A servo motor turns a welding robot on its base through a pair of spur gears. The small gear, on the motor's shaft, is to be designed.

Distances run from the motor's face along its shaft.

- The shaft is 19 mm thick and 35 mm long, with a 6 mm key whose top is 11.9 mm from the centre and an M6 thread in its end. The motor's pilot stands 3 mm high.
- The mating gear has 111 teeth of module 1.5 and 20°, and lies from 18 to 34 mm. The centres are 102 mm apart.
- Everything turns in a 46 mm bore.
- Torque peaks near 6 N m and reverses constantly; speed reaches 4,100 rpm.
- The gears run in grease. Backlash here shows at the torch.
- 2,000 a year.

The centre distance settles the tooth count: 2 × 102 / 1.5 − 111 = 25. The tips are then 40.5 mm across and clear the bore by nearly 3 mm.

Teeth 19 mm wide overlap the mating gear at both sides, so small errors along the shaft don't shorten the contact. At 6 N m the tooth force is only 6 / 0.01875 = 320 N; reversing duty and wear, not strength, call for case-hardened 16MnCr5.

An 11 mm hub gives the shaft a longer seat and takes an M4 set screw, a quarter turn from the keyway. At 33 mm the hub is just below the 33.75 mm root circle, so the hob runs out over it. The keyway leaves almost 4 mm of hub wall.

The blank is turned, broached and hobbed. After hardening, the bore is ground so that the teeth run true.

CAD program (FreeCAD, mm):

```python
"""Turn pinion. Its teeth start at z = 0, which lies 16 mm from the motor's face; +z leads away from the motor, and the hub points to it."""

import math
import FreeCAD as App
import Part
from FreeCAD import Vector

LEAD_IN = 0.5
DRILL_POINT = 140


def polar(radius, angle, z=0):
    return Vector(radius * math.cos(math.radians(angle)), radius * math.sin(math.radians(angle)), z)


def spun(points, base, axis):
    """A closed profile, revolved."""
    return Part.Face(Part.makePolygon([*points, points[0]])).revolve(base, axis, 360)


def tooth_gaps(module, teeth, low, high, backlash=0.08):
    """The gaps between involute spur teeth of 20 degrees from z = low to high, with a tooth on +x."""
    pitch, pressure = module * teeth / 2, math.radians(20)
    base, root, top = pitch * math.cos(pressure), pitch - 1.25 * module, module * (teeth + 2) / 2 + 0.2

    def flank(r, side):
        roll = math.acos(min(base / r, 1))
        half = (math.pi * module / 2 + backlash) / (2 * pitch) - math.tan(pressure) + pressure + math.tan(roll) - roll
        return polar(r, side * math.degrees(half), low)

    # The flanks run straight to the root below the base circle
    edges = [
        Part.LineSegment(flank(root, -1), flank(base, -1)).toShape(),
        Part.Arc(flank(base, -1), flank(pitch, -1), flank(top, -1)).toShape(),
        Part.LineSegment(flank(top, -1), flank(top, 1)).toShape(),
        Part.Arc(flank(top, 1), flank(pitch, 1), flank(base, 1)).toShape(),
        Part.LineSegment(flank(base, 1), flank(root, 1)).toShape(),
        Part.LineSegment(flank(root, 1), flank(root, -1)).toShape(),
    ]
    gap = Part.Face(Part.Wire(edges)).extrude(Vector(0, 0, high - low))
    return [gap.rotated(Vector(0, 0, 0), Vector(0, 0, 1), 360 * (k + 0.5) / teeth) for k in range(teeth)]


# Motor shaft
SHAFT, KEY = 19, 6
KEY_TOP = SHAFT / 2 + 0.4 * KEY

MODULE, TEETH, TEETH_END = 1.5, 25, 19
PINION_HUB, PINION_HUB_END = 33, -11

# Turned blank, with a lead-in on each square edge
hub, tip, bore = PINION_HUB / 2, MODULE * (TEETH + 2) / 2, SHAFT / 2
profile = [
    (hub - LEAD_IN, PINION_HUB_END), (hub, PINION_HUB_END + LEAD_IN),
    (hub, 0),
    (tip - LEAD_IN, 0), (tip, LEAD_IN),
    (tip, TEETH_END - LEAD_IN), (tip - LEAD_IN, TEETH_END),
    (bore + LEAD_IN, TEETH_END), (bore, TEETH_END - LEAD_IN),
    (bore, PINION_HUB_END + LEAD_IN), (bore + LEAD_IN, PINION_HUB_END),
]
pinion = spun([Vector(r, 0, z) for r, z in profile], Vector(0, 0, 0), Vector(0, 0, 1))
# Turn the seam into a tooth gap that also lies over the keyway, so that it splits no face
pinion = pinion.rotated(Vector(0, 0, 0), Vector(0, 0, 1), 180 / TEETH)

# Keyway
keyway = Part.makeBox(KEY_TOP + 0.3, KEY, TEETH_END - PINION_HUB_END, Vector(0, -KEY / 2, PINION_HUB_END))
pinion = pinion.cut(keyway)

# M4 thread through the hub's wall on +y
THREAD, THREAD_PITCH, DRILL = 4, 0.7, 3.3
depth = (PINION_HUB - SHAFT) / 2
drilled = depth + 3 * THREAD_PITCH
point = DRILL / 2 / math.tan(math.radians(DRILL_POINT / 2))
hole = [
    (0, 1), (THREAD / 2, 1),
    (THREAD / 2, -depth), (DRILL / 2, -depth),
    (DRILL / 2, -drilled), (0, -drilled - point),
]
thread = spun([Vector(r, hub + y, PINION_HUB_END / 2) for r, y in hole], Vector(0, 0, PINION_HUB_END / 2), Vector(0, 1, 0))
pinion = pinion.cut(thread)

# Teeth
pinion = pinion.cut(tooth_gaps(MODULE, TEETH, 0, TEETH_END))

result = pinion.removeSplitter()
Part.show(result)
```
